- Job: centre a suspension spring above a robot's drive unit, and limit the unit's travel both ways.
- Datum: the flat underside of a 4 mm deck, with downward positive. The deck has one 6.6 mm hole on the guide's axis, open from above.
- Spring: 36 mm outside, 30.4 mm inside, standing between the deck and the drive unit's plate.
- That plate is 4 mm thick. Its top is at 32 mm in mid travel. It has a slot 24 mm long and 11.6 mm wide on the axis, and tilts up to 4.5 degrees along the slot.
- Rubber rings, 18 mm across and 3 mm thick, cushion both stops. The plate meets them after 8 mm of travel.
- The lower stop must come off from beneath, so that the drive unit can be lowered out.
- Loads: up to 640 N upward, 100 N downward.
- Damp floor air; 400 a year.

Everything here lies on one axis, so the guide is a turned part. Free-cutting steel suits the small threads, and zinc plating suits the damp.

It is 47 mm long. A 29.5 mm spigot, 4 mm high, sits inside the spring's 30.4 mm bore against the deck. Below it the body is 18 mm across, as wide as the rubber rings.

The shoulder lies 21 mm below the deck. With a 3 mm ring under it, the plate stops at 24 mm, which is 8 mm above mid travel. The lower end is at 47 mm; its ring starts at 44 mm, 8 mm below the plate's underside.

Between the stops a 10 mm stem runs through the slot with 0.8 mm on each side. At the upper stop the plate presses only beside its slot, on at least 61 mm² of the ring. There 640 N puts up to about 10.5 MPa on the shoulder, which the steel bears easily.

Both ends are tapped M6, 12 mm deep. One screw holds the guide to the deck. The other holds the lower stop, and comes out from beneath.

The part in build123d (millimetres):

```python
"""Spring guide. Its lower end is on z = 0 and z points up; the deck's underside is at z = 47."""

from build123d import *

CUT = Mode.SUBTRACT
pitch = {3: 0.5, 4: 0.7, 5: 0.8, 6: 1, 8: 1.25}
plate_t = 4
lead_in = 0.5
middle_z = 152
axle_z = 53
cradle_top = 67
spring_l = middle_z - axle_z - cradle_top
spigot_d = 29.5
spigot_l = 4
guide_d = 18
guide_stem_d = 10
guide_travel = 8
buffer_t = 3
guide_l = spring_l + plate_t + guide_travel + buffer_t


def turned(profile):
    """The solid of an outline of (radius, z)."""
    with BuildPart() as body:
        with BuildSketch(Plane.XZ):
            Polygon(*profile, align=None)
        revolve()
    return body.part


def tapped_hole(d, depth):
    """A blind thread downward from z = 0, with its tap drill's depth and point beneath."""
    core, drilled = (d - pitch[d]) / 2, depth + 3 * pitch[d]
    return turned([(0, 0), (0, -drilled - 0.6 * core), (core, -drilled), (core, -depth), (d / 2, -depth), (d / 2, 0)])


guide_shoulder = guide_l - spring_l + guide_travel + buffer_t
guide_profile = [(0, 0), (0, guide_l), (spigot_d / 2 - lead_in, guide_l), (spigot_d / 2, guide_l - lead_in), (spigot_d / 2, guide_l - spigot_l + 1), (spigot_d / 2 - 1, guide_l - spigot_l),
                 (guide_d / 2, guide_l - spigot_l), (guide_d / 2, guide_shoulder), (guide_stem_d / 2, guide_shoulder), (guide_stem_d / 2, lead_in), (guide_stem_d / 2 - lead_in, 0)]
guide_thread = 12

with BuildPart() as guide:
    add(turned(guide_profile[::-1]))
    with Locations(Pos(0, 0, guide_l), Rot(180, 0, 0)):
        add(tapped_hole(6, guide_thread), mode=CUT)

result = guide.part
```
